Both legs of a toy robot hang on two steel rods that cross its torso. One hidden piece must hold the rods and join them to the body. x runs across from the middle, y rearward from the hip axis, z up from the floor.

- Rods: 4 mm across, along x, at z = 72, y = 0 and y = −14. They may not turn or slide.
- Legs begin at x = ±19.
- Rear torso half: two bosses with 2.1 mm blind holes end at y = 15, at x = ±12.5, z = 86.5.
- Both torso halves: 2.6 mm screws pass at x = ±11, z = 58, where the halves leave a gap from y = −15 to −13.
- Worst load: 70 N along one sole, 70 mm below the rods. That is 4.9 N m, or 350 N up on one rod and down on the other. The same pull may come sideways.
- Need: 100,000 a year.

At 350 N a rod, a pressed or clamped fit could work loose, so the ABS is moulded directly over knurls on both rods. Two tubes, 7.8 mm across at their ends, stop 0.4 mm short of the legs.

The load tries to lift one rod and lower the other. A 4.4 mm web between the tubes keeps them in one plane. From there a flange, about 4 mm thick at its root, rises to the two rear bosses, and a fin drops into the gap between the torso halves, where their own screws clamp it. Draft thins the fin by 0.25 mm on its way out to these screws. If it were 2 mm thick on the middle plane, only 1.75 mm would be left there, and the screws would first have to pull the halves 0.25 mm together. So it is 2.25 mm thick on the middle plane, which leaves 2 mm at the screws. A 2 mm spine on the middle plane ties flange and tubes together.

The mould parts on that middle plane and opens along the rods. The four screw holes lie across this direction, so they are slots, open at the side, and need no slides.

I estimate 41 MPa at the worst pull against a yield of 42, so the first mouldings must be pull-tested.

CAD program (build123d, mm):

```python
"""Hip block. Two tubes that are moulded over the hip axle and the link rod, a flange for two screws, a fin that the torso's lowest screws clamp, and a spine between them.
A thick web keeps the two rods in one plane when a foot is pulled against its stop."""

import math
from build123d import *

POST_DRAFT = 0.65  # bosses, wells and ribs
WELL = (7.8, 5.4, 2.9)
TORSO_SCREWS = ((32.3, 128, -1.5), (43, 103, -8), (11, 58, -11.5))  # (x, z, y of the head's seat)
HIP_SCREW, HIP_FLANGE_Y, HIP_FIN_Y, HIP_HALF = (12.5, 86.5), (13, 15), (-15, -13), 18.6
HIP_WEB, HIP_CRANK = 4.4, (-2, 2.5)  # the web between the hip block's tubes: thick; the root of its flange: lower and upper edge from the hip axis
HIP_Z = 72
LINK_Y = -14
PIN_D = 4
EYE_D = 7.4


def tan(degrees):
    return math.tan(math.radians(degrees))


def across_y(y):
    """The plane at y, drawn in (x, z), looking toward -y."""
    return Plane.XZ.offset(-y)


def post(root, tip, d, draft=POST_DRAFT):
    """A round post or core pin, d across at its tip and thicker toward its root."""
    way = Vector(tip) - Vector(root)
    plane = Plane(root, z_dir=way)
    if draft:
        return Solid.make_cone(d / 2 + way.length * tan(draft), d / 2, way.length, plane)
    return Solid.make_cylinder(d / 2, way.length, plane)


def hole(a, b, d):
    return post(a, b, d, 0)


def rect(u0, u1, v0, v1):
    return (u0, v0), (u1, v0), (u1, v1), (u0, v1)


def prism(plane, corners, depth, taper=0, corner=0, grow=0):
    """An outline with round corners, grown all round, and extruded with draft."""
    way = plane.z_dir * math.copysign(1, depth)
    with BuildPart() as body:
        with BuildSketch(plane) as outline:
            Polygon(*corners, align=None)
            if grow:
                offset(amount=grow, kind=Kind.INTERSECTION)
            if corner:
                fillet(outline.vertices(), corner)
        extrude(amount=abs(depth), dir=way)
        if taper:
            draft([face for face in body.faces() if abs(face.normal_at().dot(way)) < 0.5], Plane(plane.origin, z_dir=way), taper)
    return body.solid()


(x_top, z_top), (x_low, z_low, _), taper = HIP_SCREW, TORSO_SCREWS[2], POST_DRAFT
flange = ((2.5, HIP_Z + HIP_CRANK[0]), (HIP_FLANGE_Y[0] + 1, HIP_Z + 6), (HIP_FLANGE_Y[1], HIP_Z + 8), (HIP_FLANGE_Y[1], z_top + 4), (HIP_FLANGE_Y[0], z_top + 4), (HIP_FLANGE_Y[0], HIP_Z + 8.5), (1, HIP_Z + HIP_CRANK[1]))
spine = ((LINK_Y, z_low - 2), (HIP_FLANGE_Y[0] + 0.5, HIP_Z + 5), (HIP_FLANGE_Y[0] + 0.5, z_top + 3), (LINK_Y, HIP_Z + 3))
with BuildPart() as block:
    add([post((0, y, HIP_Z), (HIP_HALF, y, HIP_Z), EYE_D + 0.4) for y in (0, LINK_Y)])
    add(prism(Plane.YZ, flange, x_top + 3, taper))
    add(prism(Plane.YZ, rect(LINK_Y + 1, -1, HIP_Z - HIP_WEB / 2, HIP_Z + HIP_WEB / 2), HIP_HALF - 0.2, taper))
    add(prism(Plane.YZ, rect(*HIP_FIN_Y, z_low - 3.4, HIP_Z - 2), x_low + 2.6, taper, grow=x_low * tan(taper)))  # the drafted fin fills its gap at the screws
    add(prism(Plane.YZ, spine, 1))
    add([hole((HIP_HALF + 1, y, HIP_Z), (0, y, HIP_Z), PIN_D) for y in (0, LINK_Y)], mode=Mode.SUBTRACT)
    for x, z, y in ((x_top, z_top, HIP_FLANGE_Y[1] + 0.5), (x_low, z_low, HIP_FIN_Y[1] + 0.5)):
        r = WELL[2] / 2
        add(prism(across_y(y), ((x - r, z - r), (x + 5, z - r - 0.2), (x + 5, z + r + 0.2), (x - r, z + r)), 3, corner=r - 0.05), mode=Mode.SUBTRACT)
    mirror(about=Plane.YZ)

result = block.part
```
